- Flooded tub that carries a pool robot. Datum: floor midway between the axles; x across, y aft, z up; sides alike.
- Stub axles: 17 mm hexagons, x 138.5 to 156.9, at y ±134, z 101. One wheel may take 200 N at x 184.
- Gear journals, 16 mm: y ±66.3, z 76.4; brush: y -186.1, z 47.0. Idler, 13.2 mm bore: y 0, z 91.3, x 139.5 to 150.5.
- Motor block: posts end at x 134.9 and 134.5, at (y, z) 83.8, 127.3 and 106.8, 87.5. Its 68 mm duct rises 30° and leaves aft at z 168.
- Filter chimney, 175.8 x 27.8 mm inside, from z 46, centred on y -86. Its foot squeezes a 3 mm gasket that lies on z 44. Dirt enters below it, 245 mm wide, 14 mm off the floor.
- A deck seals inside at z 186.5 to 189.5; ahead of y -138 it drops to z 171 and slopes to about 147 at the bow.
- Side covers seat at x 157, with screws at (y, z) -122, 48; -165, 120; 122, 48; 140, 165. Their collars surround the axles out to x 162, 0.2 mm clear. Shell screws: x ±145.5; y -110, 110, 165; z 198, 221, 221.
- Must drain when lifted out. While the pump sucks, three rubber flaps under the floor shut the drain holes; their screws: x ±15, ±65, ±95, y -45.
- Also carried: outlet grille, seat y 204, screws at x ±42, z 129.9 and 205.9; brush support on the bow, screws at x 0, z 110 and 126; an 8 mm supply cable and a 3 mm lamp lead, at x -127 and 127, z about 160; cable clamp on the -x wall only, screws at y -90, z 151.5 and 170.5.
- 30,000 a year.

Nearly everything locates on this piece, so I make it one injection moulding in ABS with 3 mm walls. Separate bearing plates would add up errors between the gears. Two large slides form the sides with their sockets and bosses, and two small ones the ends.

The axle sockets are blind, so they let no water past, and 18 mm deep. With 200 N at x 184 the moment about their middle is 200 x 36.5 = 7,300 N mm, which gives about 9 MPa at the edge. The 3 mm wall round the boss is the weaker place: there the moment is 200 x 48 = 9,600 N mm, which alone would bend it to about 80 MPa, and ABS yields near 40. So the side cover must share the load: its collar catches the axle after 0.2 mm. Never load a wheel with the cover off.

The journal bores run out to x 149.5 in long bosses, so the gears can turn round their own bearings. The idler gets a 13 mm stud that narrows outward for draft.

The inlet widens from a 170 mm neck inside the chimney to the 245 mm slot at the lip. Six 18 mm holes in the floor drain the hull. The rear opening is an ellipse, since the round duct meets that wall at a slant.

The model, in build123d:

```python
"""Chassis."""

import math
from functools import cache
from build123d import *

def polar(r, a, about=(0, 0)):
    return about[0] + r * math.cos(math.radians(a)), about[1] + r * math.sin(math.radians(a))


WALL = 3
DRAFT = 1
FINE_DRAFT = 0.6  # side walls, ribs, bores and bosses
BOSS_D, PILOT_D, CLEAR_D = 9, 3.3, 4.5  # for 4.2 mm thread-forming screws
SMALL_BOSS_D = 6.5
SMALL_PILOT_D = 2.3
TYRE_R, AXLE_Y = 101, 134
FRONT_AXLE, REAR_AXLE = (-AXLE_Y, TYRE_R), (AXLE_Y, TYRE_R)
PUMP, PUMP_TILT = (118, 124), 30  # the pump motor's face, and the rise of its axis
SHELL_SCREWS = [(145.5, -110, 198), (145.5, 110, 221), (145.5, 165, 221)]
AXLE_HEX = 17
AXLE_SEAT = 138.5
AXLE_SHOULDER = 156.9
MODULE = 2
RING_TEETH, PINION_TEETH, LINK_TEETH, IDLER_TEETH = 88, 16, 30, 38
PINION_DROP, BRUSH_DROP, BRUSH_REACH = 20, 46, 75  # degrees below the level of the axles; the brush's distance from the front axle
LINK_PLANE = (139.5, 150.5)
REAR_PINION = polar(MODULE * (RING_TEETH - PINION_TEETH) / 2, 180 + PINION_DROP, REAR_AXLE)
FRONT_PINION = (-REAR_PINION[0], REAR_PINION[1])
IDLER = (0, REAR_PINION[1] + math.sqrt((MODULE * (LINK_TEETH + IDLER_TEETH) / 2) ** 2 - REAR_PINION[0] ** 2))
BRUSH = polar(BRUSH_REACH, 180 + BRUSH_DROP, FRONT_AXLE)
JOURNAL_D, NECK_D, STUD_D, PLAY = 16, 37, 13, 0.4
SUPPORT_SCREWS = [(0, 110), (0, 126)]
FLOOR, TUB_X = 32, 137
TUB = [(-175, 260), (-173, 101, 4), (-131, 90, 50), (-129, FLOOR, 6), (150, FLOOR, 20), (194, 80, 20), (196, 260)]
TUB_TOP = [(-190, 149.5), (-168, 149.5), (-140, 198), (-95, 198), (-70, 221), (173, 221), (180, 200), (210, 200)]
CHEEK = [(-127, FLOOR), (-190, 28, 14), (-208, 50, 30), (-209, 125, 20), (-198, 149.5), (-171, 149.5), (-171, 102), (-127, 92)]
INLET_Y, INLET_W, INLET_L, INLET_LIP, INLET_NECK, INLET_TOP = -86, 245, 24, 14, 170, 58
INLET_SEAT_Z = 44
INLET_SEAT = (2.2, 4.6)
DRAIN_X = (-80, 0, 80)
DRAIN_Y = -22
DRAIN_D = 18
DRAIN_PITCH = 30
DRAIN_SCREW_Y = -45
CABLE_X = 127
CABLE_Z = 161
CABLE_RIBS = (-50, 4)
RIB_TOP = 166
CLAMP_Y = -90
CLAMP_PITCH = 19
CLAMP_TOOTH, CLAMP_STEP = 1.5, 7  # three teeth of the clamp and two ribs of the wall bite 1.1 mm into the cable in turn: about 200 N of hold
POST_SEAT = (3.3, 5)  # pairs of ribs that locate the motor block by its four posts: off the post's axis, out from the wall
OUTLET_Y, GRILLE_Y, GRILLE_SCREWS = 196, 204, [(42, 38), (42, -38)]
OUTLET_Z = PUMP[1] + (OUTLET_Y - 2 - PUMP[0]) * math.tan(math.radians(PUMP_TILT))
COVER_X = 157
SIDE_SCREWS = [(-122, 48), (-165, 120), (122, 48), (140, 165)]
BLOCK = Plane((0, *PUMP), x_dir=(-1, 0, 0), z_dir=(0, math.cos(math.radians(PUMP_TILT)), math.sin(math.radians(PUMP_TILT))))
BLOCK_ROOM = [(-106.5, -40, 5), (106.5, -40, 5), (106.5, 33, 8), (-106.5, 33, 8)]
BLOCK_T = 2.8
BLOCK_MOUNTS, POST_X, POST_D = [(20, -28), (-26, -28)], 107.5, 9.5  # (y, z) in the block's own frame; where the posts start, and their size there
DUCT_R = 34
ADD = Mode.ADD
CUT = Mode.SUBTRACT
SIDES = (1, -1)


def cos(a):
    return math.cos(math.radians(a))


def tan(a):
    return math.tan(math.radians(a))


def plan(z=0):
    return Plane.XY.offset(z)


def side(x=0):
    """Sketch plane (y, z) that looks toward +x."""
    return Plane.YZ.offset(x)


def front(y=0):
    """Sketch plane (x, z) that looks toward -y."""
    return Plane.XZ.offset(-y)


def whole(half):
    """A symmetric outline from its right half."""
    corners = half + [(-p[0], *p[1:]) for p in reversed(half) if p[0]]
    return [b for a, b, c in zip(corners[-1:] + corners, corners, corners[1:] + corners[:1]) if b[0] or not a[1] == b[1] == c[1]]


def pair(points):
    return [(s * p[0], *p[1:]) for s in SIDES for p in points]


def box(u0, u1, v0, v1, r=0):
    return [(u0, v0, r), (u1, v0, r), (u1, v1, r), (u0, v1, r)]


def corners_of(points):
    """Each corner with its radius and the directions in and out."""
    at = [Vector(*p[:2]) for p in points]
    return [(b, p[2] if len(p) > 2 else 0, (b - a).normalized(), (c - b).normalized()) for p, a, b, c in zip(points, at[-1:] + at, at, at[1:] + at[:1])]


def inset(points, by):
    """The outline moved inward, by one amount or by one for each corner."""
    hand = math.copysign(1, sum(a[0] * b[1] - a[1] * b[0] for a, b in zip(points, points[1:] + points[:1])))
    moved = []
    for (at, r, into, out), step in zip(corners_of(points), by if isinstance(by, list) else [by] * len(points)):
        at += Vector(-into.Y - out.Y, into.X + out.X) * (hand * step / (1 + into.dot(out)))
        moved.append((at.X, at.Y, r and max(r - step * hand * math.copysign(1, into.cross(out).Z), 0.3)))
    return moved


def sketch(points):
    """A face through corners (u, v) or (u, v, radius); radii shrink where a side is too short for them."""
    corners, stops, edges = corners_of(points), [], []
    wanted = [r * tan(into.get_angle(out) / 2) for _, r, into, out in corners]
    share = [min(1, 0.96 * (corners[k][0] - corners[k - 1][0]).length / max(wanted[k] + wanted[k - 1], 1e-9)) for k in range(len(corners))]
    for (at, _, into, out), reach, before, after in zip(corners, wanted, share, share[1:] + share[:1]):
        reach *= min(before, after)
        stops.append((at - into * reach, at + (out - into).normalized() * (reach * tan(into.get_angle(out) / 4)), at + out * reach) if reach > 1e-3 else (at,))
    for stop, following in zip(stops, stops[1:] + stops[:1]):
        if len(stop) > 1:
            edges.append(Edge.make_three_point_arc(*stop))
        edges.append(Edge.make_line(stop[-1], following[0]))
    return Face(Wire(edges))


def pad(points, plane, height, draft=DRAFT, mode=ADD):
    """An outline drawn up from a plane (down, if height is negative); draft narrows it on the way."""
    if not draft:
        return extrude(plane * sketch(points), height, dir=plane.z_dir, mode=mode)
    return loft([plane * sketch(points), plane.offset(height) * sketch(inset(points, abs(height) * tan(draft)))], ruled=True, mode=mode)


def pads(outlines, plane, height, draft=DRAFT, mode=ADD):
    return add([pad(points, plane, height, draft, Mode.PRIVATE) for points in outlines], mode=mode)


def peg(at, plane, d, height, draft=FINE_DRAFT):
    """A round pin, or a hole, that narrows from the plane on."""
    foot = Plane(plane.from_local_coords(at[:2]), plane.x_dir, plane.z_dir * math.copysign(1, height))
    return Solid.make_cone(d / 2, d / 2 - abs(height) * tan(draft), abs(height), foot) if draft else Solid.make_cylinder(d / 2, abs(height), foot)


def pegs(places, plane, d, height, draft=FINE_DRAFT, mode=ADD):
    return add([peg(at, plane, d, height, draft) for at in places], mode=mode)


def holes(places, plane, d, depth, draft=0):
    return pegs(places, plane, d, depth, draft, CUT)


def across(points, half_width, mode=ADD):
    """An outline (y, z) drawn to both sides of the centre plane."""
    return pad(points, side(-half_width), 2 * half_width, 0, mode)


def through(*levels, mode=ADD):
    """Straight faces through (z, outline) levels."""
    return loft([plan(z) * sketch(points) for z, points in levels], ruled=True, mode=mode)


def flipped(outlines):
    """The outlines and their mirror images."""
    return [[(s * p[0], *p[1:]) for p in points] for s in SIDES for points in outlines]


def hexagon(flats, about=(0, 0)):
    return [polar(flats / 2 / cos(30), 60 * k, about) for k in range(6)]


def wall_x(z, depth=0.0):
    """The outer face of the chassis's side wall, or a face at a depth behind it."""
    return TUB_X - depth + (z - FLOOR) * tan(FINE_DRAFT)


def between_walls(x_at):
    return pad(whole([(0, 0), (x_at(0), 0), (x_at(270), 270), (0, 270)]), front(260), 520, 0, Mode.PRIVATE)


def cheek_x(z):
    """The inner face of the walls beside the brushes, which the mould forms from below."""
    return wall_x(FLOOR, WALL) + 0.7 - (z - FLOOR) * tan(FINE_DRAFT)


@cache
def tub_body(depth=0.0):
    return across(inset(TUB, depth), 150, Mode.PRIVATE) & between_walls(lambda z: wall_x(z, depth))


def inlet_levels(grow):
    """The inlet from its lip to its neck, grown by a wall."""
    slot = lambda w, l: box(-w / 2 - grow, w / 2 + grow, INLET_Y - l / 2 - grow, INLET_Y + l / 2 + grow, 5 + grow)
    return [(FLOOR + grow, slot(INLET_W - 0.6, INLET_L - 0.6)), (FLOOR + 9 + grow, slot(INLET_NECK, INLET_L - 2)), (INLET_TOP, slot(INLET_NECK - 0.6, INLET_L - 2.6))]


def round_neck(grow):
    """An outline at a distance round the inlet's neck."""
    return inset(inlet_levels(2.6)[1][1], -grow)


def block_point(y, z):
    """A point of the motor block's own (y, z) on the robot's side view."""
    return tuple(BLOCK.from_local_coords((0, y, z)))[1:]


def outlet(grow=0.0):
    """The opening in the rear wall; nozzle and impeller pass through it along the pump's axis."""
    return Rot(0, 0, 90) * Face(Wire([Edge.make_ellipse(DUCT_R / cos(PUMP_TILT) + 1.4 + grow, DUCT_R + 0.3 + grow)]))


def grille_screws():
    return [(x, OUTLET_Z + z) for x, z in pair(GRILLE_SCREWS)]


def clamp_screws():
    return [(CLAMP_Y, CABLE_Z + s * CLAMP_PITCH / 2) for s in SIDES]


inner, pinions = TUB_X - WALL - 2, [FRONT_PINION, REAR_PINION]
with BuildPart() as chassis:
    add(tub_body())
    add((across(CHEEK, 150, Mode.PRIVATE) & between_walls(wall_x)) - between_walls(cheek_x))
    add(tub_body(WALL), mode=CUT)
    add(across([*TUB_TOP, (TUB_TOP[-1][0], 280), (TUB_TOP[0][0], 280)], 160, Mode.PRIVATE)
        - pad(whole([(0, 190), (55, 190), (52, 222, 6), (0, 222)]), front(210), 25, 0, Mode.PRIVATE), mode=CUT)
    pads(flipped([[(54.5, 205), (56, 193), (114, 193), (116, 205)]]), front(210), 25, 0, CUT)
    # inlet slot, with its lip close to the floor
    through(*inlet_levels(2.6))
    pad(inlet_levels(3)[0][1], plan(FLOOR + 1), INLET_LIP - FLOOR - 1)
    add(pad(round_neck(INLET_SEAT[1]), plan(INLET_SEAT_Z), FLOOR + 1 - INLET_SEAT_Z, -DRAFT, Mode.PRIVATE)
        - pad(round_neck(INLET_SEAT[0]), plan(INLET_SEAT_Z), FLOOR - INLET_SEAT_Z, DRAFT, Mode.PRIVATE))
    through((INLET_LIP, inset(inlet_levels(0)[0][1], -0.3)), *inlet_levels(0), mode=CUT)
    # drain holes, bosses of their flaps, cradles of the motor block
    flap_screws = [(x + s * DRAIN_PITCH / 2, DRAIN_SCREW_Y) for x in DRAIN_X for s in SIDES]
    pegs(flap_screws, plan(FLOOR + 1), SMALL_BOSS_D, 10)
    holes(flap_screws, plan(FLOOR), SMALL_PILOT_D, 9.5, FINE_DRAFT)
    holes([(x, DRAIN_Y) for x, _ in flap_screws], plan(FLOOR), DRAIN_D, WALL)
    bed = [block_point(BLOCK_ROOM[0][1] - BLOCK_T - 0.3 - z * tan(FINE_DRAFT), z) for z in (-88, -30)]
    for outline in flipped([box(59, 61.6, bed[0][0], bed[1][0])]):
        add(pad(outline, plan(FLOOR + 1), 45, FINE_DRAFT, Mode.PRIVATE) & across([*bed, (bed[1][0], FLOOR), (bed[0][0], FLOOR)], 70, Mode.PRIVATE))
    for y, z in (block_point(*p) for p in BLOCK_MOUNTS):
        x, (off, out) = wall_x(z, WALL), POST_SEAT
        posts = [peg((y, z), side(s * POST_X), POST_D + 0.06, s * (x + 1 - POST_X)) for s in SIDES]
        ribs = flipped([box(x - out, x + 0.5, y + s * off - 0.8, y + s * off + 0.8) for s in SIDES])
        add([(pad(outline, plan(z - 2), FLOOR + 3 - z, -0.52, Mode.PRIVATE) & tub_body(WALL - 0.4)) - posts for outline in ribs])
    # forked ribs that hold the cables beside the canister and carry the deck; screws of the cable clamp
    for y in CABLE_RIBS:
        add([pad(outline, plan(FLOOR + 1), RIB_TOP - FLOOR - 1, 0.52, Mode.PRIVATE) & tub_body(WALL / 2) for outline in flipped([box(CABLE_X - 12, TUB_X + 5, y - 2.2, y + 2.2)])])
        forks = [[(CABLE_X - 4.2, CABLE_Z - 4.2, 4), (CABLE_X + 4.2, CABLE_Z - 4.2, 4), (CABLE_X + 4.5, CABLE_Z + 10), (CABLE_X - 4.5, CABLE_Z + 10)]]
        pads(flipped(forks), front(y + 3), 6, 0, CUT)
    holes(clamp_screws(), side(-inner), CLEAR_D, -8)
    for y in (CLAMP_Y - CLAMP_STEP, CLAMP_Y + CLAMP_STEP):
        x = wall_x(RIB_TOP, WALL)
        add(pad(box(-x - 0.5, CLAMP_TOOTH - x, y - 0.7, y + 0.7), plan(RIB_TOP), FLOOR + 1 - RIB_TOP, -0.52, Mode.PRIVATE) & tub_body(WALL - 0.4))
    # lugs for the deck and the shell
    for x, y, top in SHELL_SCREWS:
        pads(flipped([[(wall_x(top, 1.5), y - 7), (x + 5, y - 6, 4), (x + 5, y + 6, 4), (wall_x(top, 1.5), y + 7)]]), plan(top), -WALL, 0)
        holes(pair([(x, y)]), plan(top), CLEAR_D, -WALL)
    # on each side: blind sockets of the axles, bearings of the gears and brushes, the idler's stud, bosses for the cover
    for s in SIDES:
        wall, reach = side(s * (TUB_X - 0.5)), lambda x: s * (x - TUB_X + 0.5)
        pads([hexagon(AXLE_HEX + 2 * WALL + 0.5, axle) for axle in (FRONT_AXLE, REAR_AXLE)], wall, reach(AXLE_SHOULDER - 0.4), FINE_DRAFT)
        pegs([*pinions, BRUSH], wall, JOURNAL_D + 6.5, reach(LINK_PLANE[1] - 1))
        pegs(pinions, wall, NECK_D + 1, reach(LINK_PLANE[0] - 0.3), 10)
        pegs([IDLER], wall, STUD_D + 8, reach(LINK_PLANE[0] - 0.3), 10)
        pegs([IDLER], wall, STUD_D, reach(COVER_X))
        pegs(SIDE_SCREWS, wall, BOSS_D + 0.4, reach(COVER_X))
        holes([IDLER], side(s * COVER_X), STUD_D - 5.5, s * (TUB_X + 1.5 - COVER_X), FINE_DRAFT)
        holes(SIDE_SCREWS, side(s * COVER_X), PILOT_D, s * (TUB_X + 2 - COVER_X), FINE_DRAFT)
        pads([hexagon(AXLE_HEX - 0.1, axle) for axle in (FRONT_AXLE, REAR_AXLE)], side(s * AXLE_SEAT), s * (COVER_X - AXLE_SEAT), -0.52, CUT)
        holes([*pinions, BRUSH], side(s * LINK_PLANE[1]), JOURNAL_D + PLAY + 0.4, s * (inner - LINK_PLANE[1]), FINE_DRAFT)
        holes([block_point(*p) for p in BLOCK_MOUNTS], side(s * inner), CLEAR_D, s * 8)
    # outlet with the bosses of its grille; screws of the brush support
    pegs(grille_screws(), front(OUTLET_Y - 2), BOSS_D, OUTLET_Y - 2 - GRILLE_Y)
    holes(grille_screws(), front(GRILLE_Y), PILOT_D, 15, FINE_DRAFT)
    extrude(front(GRILLE_Y).shift_origin((0, GRILLE_Y, OUTLET_Z)) * outlet(), 15, mode=CUT)
    holes(SUPPORT_SCREWS, front(TUB[0][0]), CLEAR_D, -2 * WALL)

result = chassis.part
```
